Half of a door hinge is wanted for an outdoor truck lantern: the half on the body, 20,000 a year. Its pin is 2.5 mm thick and stands upright, 2.55 mm outside the widest point of a round steel throat, 79.2 mm across with its axis horizontal, and level with the throat's front edge; the throat's side runs about 23 mm back from there and has holes for 2 mm rivets 6 and 13.5 mm behind the pin. The door's knuckle, 10.5 mm tall and 5.1 mm across, sits centrally on the pin, and the 0.15 kg door, with its centre 42 mm from the pin, takes shocks of 3 g besides its weight.

A hinge wears through paint, so I use 304 stainless strip, 1.2 mm thick, blanked and curled. The curl has a 2.7 mm bore for the pin and wraps 295°. The strap then lies against the throat's widest line, and the rivets sit on that line.

The leaf is 22 mm tall. A window 11 mm high leaves two knuckles of 5.5 mm, with 0.25 mm of play above and below the door's knuckle. With shock and weight the door pulls with 6 N at 42 mm, which becomes about 15 N at each knuckle, 16.5 mm apart. At the first rivet, half the strap is 9.9 mm wide and bends at 15 x 6 / 2.4 = 38 MPa, which is low for this steel. The strap is 21 mm long and stops short of the body.

The door's pull, 6 x 42 = 252 N mm, also tries to rock the flat strap on the round throat, about the line of the rivets, which resist this only by their small heads. So the strap is soldered to the throat as well, with tin-silver. The gap is only 0.11 mm at 3 mm above and below the line, and solder 6 mm wide and 18 mm long, from the window to the strap's end, is stressed to 252 x 6 / (18 x 6²) = 2.3 MPa in a shock and a quarter of that at rest, which is low for this solder.

CAD program (OpenSCAD, mm):

```openscad
// Body leaf.

$fn = 96;

RIVET_D = 2;
RIVET_PLAY = 0.2;
RIVET_HOLE_R = (RIVET_D + RIVET_PLAY) / 2;
STRAP_T = 1.2;
KNUCKLE_R = 1.35;
CURL = 295;
HINGE_H = 22;
KNUCKLE_H = 10.5;
HINGE_PLAY = 0.25;
BODY_LEAF_L = 21;
HINGE_RIVETS = [6, 13.5];

function polar(radius, angle) = radius * [cos(angle), sin(angle)];

module hinge_leaf(length, height) {
    inner = KNUCKLE_R;
    outer = KNUCKLE_R + STRAP_T;
    end = -90 + CURL;
    steps = ceil($fn * CURL / 360);

    linear_extrude(height, center = true)
        polygon([
            [-length, -outer],
            for (i = [0:steps]) polar(outer, -90 + CURL * i / steps),
            for (i = [0:steps]) polar(inner, end - CURL * i / steps),
            [-length, -inner]
        ]);
}

module cutouts() {
    rotate([90, 0, 0])
        linear_extrude(2 * HINGE_H, center = true) {
            square([2 * (KNUCKLE_R + STRAP_T + 2 * HINGE_PLAY), KNUCKLE_H + 2 * HINGE_PLAY], center = true);
            for (x = HINGE_RIVETS)
                translate([-x, 0])
                    circle(RIVET_HOLE_R);
        }
}

difference() {
    hinge_leaf(BODY_LEAF_L, HINGE_H);
    cutouts();
}
```
